A patrol robot of about 100 kg has a welded frame of 30 mm square posts. This cross member ties a left post to a right one at the bottom. Three identical ones are used per robot, 300 a year.

- The posts' inner faces are 334 mm apart, and their feet are level with the member's underside.
- A removable floor plate hangs from the underside on M5 screws, 130 mm either side of the middle. It must lie flat there and come off many times.
- In the worst position, two 8 mm lugs are welded under the middle. They carry the foot of a lifting column, which can press this member down with 550 N.
- Only the underside can be reached once the frame is built.

The load is a beam case: 550 N in the middle of 334 mm gives 550 x 334/4 = 46 N m. I use the posts' own size of tube, 30 x 30 x 3 mm in 6061-T6, sawn square to 334 mm, so the faces line up for welding. At mid-length, where a vent hole weakens the lower wall, the stress is about 19 MPa. That is low even for aluminium softened by a weld.

The posts close both ends, so hot gas leaves through a 3.5 mm vent and the two screw holes while the last bead is laid.

A 3 mm aluminium wall is too thin for M5 threads that are used often, and no nut can be held inside. So the lower wall gets two 7 mm holes for steel rivet nuts, 130 mm either side of the middle. They are countersunk to 10 mm, which keeps the nuts' heads flush and lets the plate lie flat.

The model, in build123d:

```python
"""Low bar, drawn on end: it runs along z from the origin, in the middle of one sawn end, and its underside faces -x."""

from build123d import *

X, Y, Z = Vector(1, 0, 0), Vector(0, 1, 0), Vector(0, 0, 1)
SIDES = (1, -1)  # left, right
CUT = Mode.SUBTRACT
RIVET_NUT = {5: (7, 10, 13.5), 8: (11, 14, 18.5)}  # countersunk: hole, head, length
TUBE = 30
TUBE_WALL = 3
RAIL_X = 182
INNER_X = RAIL_X - TUBE / 2
BELLY_X = 130


def at(point, way=Z, across=None):
    """A place whose z points along way."""
    way = Vector(way).normalized()
    return Plane(point, x_dir=across or (Y if abs(way.X) > 0.9 else X - way * way.X), z_dir=way).location


def way_of(place):
    return Plane(place).z_dir


def outline(points, plane=Plane.XY):
    """A sketch through corners (u, v). A third number chamfers that corner, or rounds it if negative."""
    area = sum(a[0] * b[1] - a[1] * b[0] for a, b in zip(points, points[1:] + points[:1]))
    with BuildSketch(plane) as sketch:
        Polygon(*[p[:2] for p in points[:: 1 if area > 0 else -1]], align=None)
        for u, v, size in (p for p in points if len(p) > 2):
            corner = sketch.vertices().sort_by_distance((u, v, 0))[0]
            chamfer(corner, size) if size > 0 else fillet(corner, -size)
    return sketch.sketch


def spin(profile, place=Location(), mode=Mode.ADD):
    """Revolves a profile (radius, height) about the z of a place."""
    revolve(outline(profile, Plane(place * Plane.XZ.location)), Axis(place.position, way_of(place)), mode=mode)


def pad(width, length, height, place=Location(), r=0, mode=Mode.ADD):
    """A rectangle with round corners, raised from a place (sunk, if the height is negative)."""
    with BuildSketch(Plane(place)) as sketch:
        if 2 * r == min(width, length):
            SlotOverall(max(width, length), 2 * r, rotation=90 * (length > width))
        else:
            RectangleRounded(width, length, r) if r else Rectangle(width, length)
    extrude(sketch.sketch, height, dir=way_of(place), mode=mode)


def boss(d, z0, z1, places=(Location(),), mode=Mode.ADD):
    with Locations(*[place * Pos(0, 0, (z0 + z1) / 2) for place in places]):
        Cylinder(d / 2, abs(z1 - z0), mode=mode)


def drill(d, places, depth, under=0):
    """Holes along -z of each place, from under to under + depth."""
    boss(d, 1 - under, -under - depth, places, CUT)


def rivet_seats(d, places):
    """Holes in one wall of a tube for countersunk rivet nuts."""
    hole, head, _ = RIVET_NUT[d]
    for place in places:
        spin([(0, 1), (head / 2 + 1, 1), (hole / 2, (hole - head) / 2), (hole / 2, -TUBE_WALL - 1), (0, -TUBE_WALL - 1)], place, CUT)


def square_tube(length):
    """A length of frame tube along z, with a vent for welding."""
    pad(TUBE, TUBE, length)
    pad(TUBE - 2 * TUBE_WALL, TUBE - 2 * TUBE_WALL, length, mode=CUT)
    drill(3.5, [at((-TUBE / 2, 0, length / 2), -X)], TUBE_WALL + 1)


with BuildPart() as bar:
    square_tube(2 * INNER_X)
    rivet_seats(5, [at((-TUBE / 2, 0, INNER_X + s * BELLY_X), -X) for s in SIDES])

result = bar.part
```
